- Spans the battery of a small robot: the cell holder hangs under it and the control board stands on it.
- Datum: top of the floor sheet, at the middle of the battery opening.
- Floor: opening 76 (x) by 61 (y); M3 screws come up at x ±53, y ±25.
- Cell holder: 78 x 62 x 20 high, open downward. M3 screws come up through its back at (26, 10) and (−26, −10). Its back belongs 22 above the datum.
- Control board: 116 x 85, M3 holes 68 x 56 apart, underside 30 above the datum.
- Motors 25 mm across lie along x in front and behind, with axes at y ±53, 16.5 high.
- Load: 0.18 kg of cells and holder, plus thumb pressure as plugs are pushed into the board.
- Dry, indoors; 500 needed a year.

The holder and the board share one support, so a hat section is the simplest form: two feet, two legs and a flat top. Four folds in laser-cut 1.5 mm galvanised steel make it, and it needs no coating.

The legs stand 85 mm apart inside, which clears the 78 mm holder and leaves the floor's opening free. The top's underside is at 22 mm, so the holder bears flat against it. The length of 70 mm covers the holder and ends 5.5 mm short of the motors.

The feet reach out to x ±59, past the floor screws at ±53.

Every hole is 4.2 mm, the size for M3 clinch nuts and standoffs alike: four nuts in the feet, two in the top for the holder, and four standoffs for the board. With the nuts fixed in the sheet, no screw needs a spanner behind it. The 8 mm standoffs start at the top's underside and bring the board to its 30 mm.

The part in CadQuery (millimetres):

```python
"""Battery bridge. ."""

import cadquery as cq

SHEET = 1.5
CORNER_R = 2
CLINCH_HOLE = 4.2  # self-clinching nuts and standoffs, M2.5 and M3
HOLDER_SCREWS = [(26, 10), (-26, -10)]
BRIDGE_W = 88
BRIDGE_SPAN = 118
BRIDGE_L = 70
BRIDGE_H = 23.5
BRIDGE_SCREWS = (106, 50)
CONTROLLER_HOLES = (68, 56)


def grid(pitch_x, pitch_y, x=0, y=0):
    """The four corners of a hole pattern."""
    return [(x + i * pitch_x / 2, y + j * pitch_y / 2) for i in (-1, 1) for j in (-1, 1)]


def at_bend(edge):
    """Whether an edge lies at a bend, away from the ends of the feet."""
    return abs(edge.Center().x) < BRIDGE_SPAN / 2 - 1


leg, top = BRIDGE_W / 2 - SHEET, BRIDGE_H - SHEET
section = [
    (-BRIDGE_SPAN / 2, 0),
    (-leg, 0),
    (-leg, top),
    (leg, top),
    (leg, 0),
    (BRIDGE_SPAN / 2, 0),
    (BRIDGE_SPAN / 2, SHEET),
    (BRIDGE_W / 2, SHEET),
    (BRIDGE_W / 2, BRIDGE_H),
    (-BRIDGE_W / 2, BRIDGE_H),
    (-BRIDGE_W / 2, SHEET),
    (-BRIDGE_SPAN / 2, SHEET),
]

bridge = cq.Workplane("XZ").polyline(section).close().extrude(BRIDGE_L / 2, both=True)
bridge = bridge.edges("|Y and (not >Z) and (not <Z)").filter(at_bend).fillet(SHEET)
bridge = bridge.edges("|Y and (>Z or <Z)").filter(at_bend).fillet(2 * SHEET)
bridge = bridge.edges("|Z and (<X or >X)").fillet(CORNER_R)

holes = (
    cq.Workplane("XY")
    .pushPoints(grid(*BRIDGE_SCREWS) + grid(*CONTROLLER_HOLES) + HOLDER_SCREWS)
    .circle(CLINCH_HOLE / 2)
    .extrude(BRIDGE_H)
)

result = bridge.cut(holes)
```
